This deck parts a UV-C tower's lamps from its electrics and takes the lift. Datums: axis, underside and one cage eye. Twelve lamp holders, 49 by 28 mm with fully rounded ends, long side tangential, stand at radius 124 every 30 degrees from 15; two M3 screws hold each from below, 105.2 mm out and 12 to either side. A 120 mm fan blows up into a 160 duct, with 4.5 by 2 tabs at 15, 165 and 255 degrees; a 5 mm cable follows. Four M8 rods clamp the duct at radius 72, every 90 degrees. Chassis M4 screws enter from below at radius 108 every 60 degrees, and earth the deck and, through it, the cage; wall screws, M4, go down at radius 140.5, 3.2 degrees either side of these. Six cage eyes, M5, bear at radius 148.5, 5.5 up, with 117 N each. The housing's radius is 146; a strap passes at 146.7, from 11 up. 200 a year.

Threads enter this part from above, below and the rim, and it needs pockets as well, so I mill it from 18 mm 6061 plate. A casting would need nearly all the same machining. Anodising protects it from disinfectant, but it also insulates, so the threads for the chassis screws and the cage eyes are masked and stay bare: the deck and the cage are earthed through them.

Twelve openings, 49.6 by 28.6 mm, take the holders with 0.3 mm of play a side and leave webs of about 15 mm between them. Beneath, a pocket 200 mm across and 10 mm deep takes the fan and the rods' nuts. The 8 mm left above it carries the fan's M4 threads and the rods' M8 threads. The air passes through a 116 mm bore, and shallow 5 mm holes locate the duct's tabs.

The wall screws' heads sit in counterbores. Six flat pads reach out from the 146 mm edge to the eyes at 148.5 mm, each with an M5 thread 13 mm deep. The pads stop 10.5 mm up, so the strap passes above them.

CAD program (build123d, mm):

```python
"""Socket deck. Carries the lamp holders, the fan and the tie rods, and closes the housing."""

from math import cos, radians, sin
from build123d import *

CLEARANCE = {3: 3.4, 4: 4.5, 5: 5.5, 6: 6.6, 8: 9}


def polar(radius, angle):
    return radius * cos(radians(angle)), radius * sin(radians(angle))


def corners(x, y):
    return [(x, y), (-x, y), (-x, -y), (x, -y)]


QUARTERS = range(0, 360, 90)
SEAM_ANGLES = range(0, 360, 60)  # cage eyes and chassis screws
FACE_ANGLES = range(30, 360, 60)  # midway between the eyes; the wall screws stand 26.8 degrees either side
LAMP_ANGLES = range(15, 360, 30)
HOUSING_R = 146
DECK_Z, DECK_T = 821, 18
PORT_R = 140.5
PORT_ANGLE = 26.8
STAVE_SCREWS = [polar(PORT_R, a + side * PORT_ANGLE) for a in FACE_ANGLES for side in (-1, 1)]
DECK_POCKET_R, DECK_POCKET_H, DECK_BORE, DECK_CBORE_D, DECK_CBORE_H, DECK_TAP = 100, 10, 116, 8, 4.5, 9
FAN_HOLES = corners(52.5, 52.5)
TRUNK_AT = (68, -20)
TRUNK_HOLE = 10
LAMP_R = 124
HOLDER = (49, 28)
HOLDER_PLAY = 0.6
HOLDER_HOLES = [(105.2, 12), (105.2, -12)]
CORE_R = 80
CORE_T = 1
CORE_TAB_HOLE = 5
CORE_TAB_ANGLES = (15, 165, 255)
CORE_TABS, CORE_TAB_SINK = [polar(CORE_R - CORE_T / 2, a) for a in CORE_TAB_ANGLES], 3
ROD_D = 8
ROD_R = 72
TAB_HOLE = 108
WIRE_D = 3.2
CAGE_R = 150.1
EYE_SEAT = CAGE_R - WIRE_D / 2
EYE_LOW = 826.5
EYE_TAP = 13
EYE_PAD_W = 14
EYE_PAD_H = 10.5


def facing(radius, angle, z):
    """A plane that looks outward from the tower's axis, with its y upward."""
    return Plane((*polar(radius, angle), z), x_dir=(*polar(1, angle + 90), 0), z_dir=(*polar(1, angle), 0))


def deck_outline():
    """Round, with a flat pad under each eye of the cage."""
    with BuildSketch() as outline:
        Circle(HOUSING_R)
        with PolarLocations(EYE_SEAT, len(SEAM_ANGLES)):
            Polygon((0, -EYE_PAD_W / 2), (0, EYE_PAD_W / 2), (-4, EYE_PAD_W), (-4, -EYE_PAD_W), align=None)
        fillet([v for v in outline.vertices() if Vector(v).length < HOUSING_R + 0.1], 10)
    return outline.sketch


with BuildPart() as deck:
    extrude(deck_outline(), DECK_T)
    with BuildSketch(Plane.XY.offset(EYE_PAD_H)):  # the pads end under the cage's strap
        Circle(CAGE_R)
        Circle(HOUSING_R, mode=Mode.SUBTRACT)
    extrude(amount=DECK_T, mode=Mode.SUBTRACT)
    Hole(DECK_POCKET_R, DECK_POCKET_H)
    Hole(DECK_BORE / 2)
    with BuildSketch():
        with PolarLocations(LAMP_R, len(LAMP_ANGLES), LAMP_ANGLES[0]):
            SlotOverall(HOLDER[0] + HOLDER_PLAY, HOLDER[1] + HOLDER_PLAY, rotation=90)
    extrude(amount=DECK_T, mode=Mode.SUBTRACT)
    with Locations(*[Rot(0, 0, a) * Pos(*hole) for a in LAMP_ANGLES for hole in HOLDER_HOLES]):
        Hole(1.5, DECK_TAP)
    with Locations(*[polar(TAB_HOLE, a) for a in SEAM_ANGLES]):
        Hole(2, DECK_TAP)
    with Locations(*FAN_HOLES):
        Hole(2)
    with Locations(*[polar(ROD_R, a) for a in QUARTERS]):
        Hole(ROD_D / 2)
    with Locations(TRUNK_AT):
        Hole(TRUNK_HOLE / 2)
    with Locations(*[(*p, DECK_T) for p in CORE_TABS]):
        Hole(CORE_TAB_HOLE / 2, CORE_TAB_SINK)
    with Locations(*[(*p, DECK_T) for p in STAVE_SCREWS]):
        CounterBoreHole(CLEARANCE[4] / 2, DECK_CBORE_D / 2, DECK_CBORE_H)
    with Locations(*[facing(EYE_SEAT, a, EYE_LOW - DECK_Z) for a in SEAM_ANGLES]):
        Hole(2.5, EYE_TAP)

result = deck.part
```
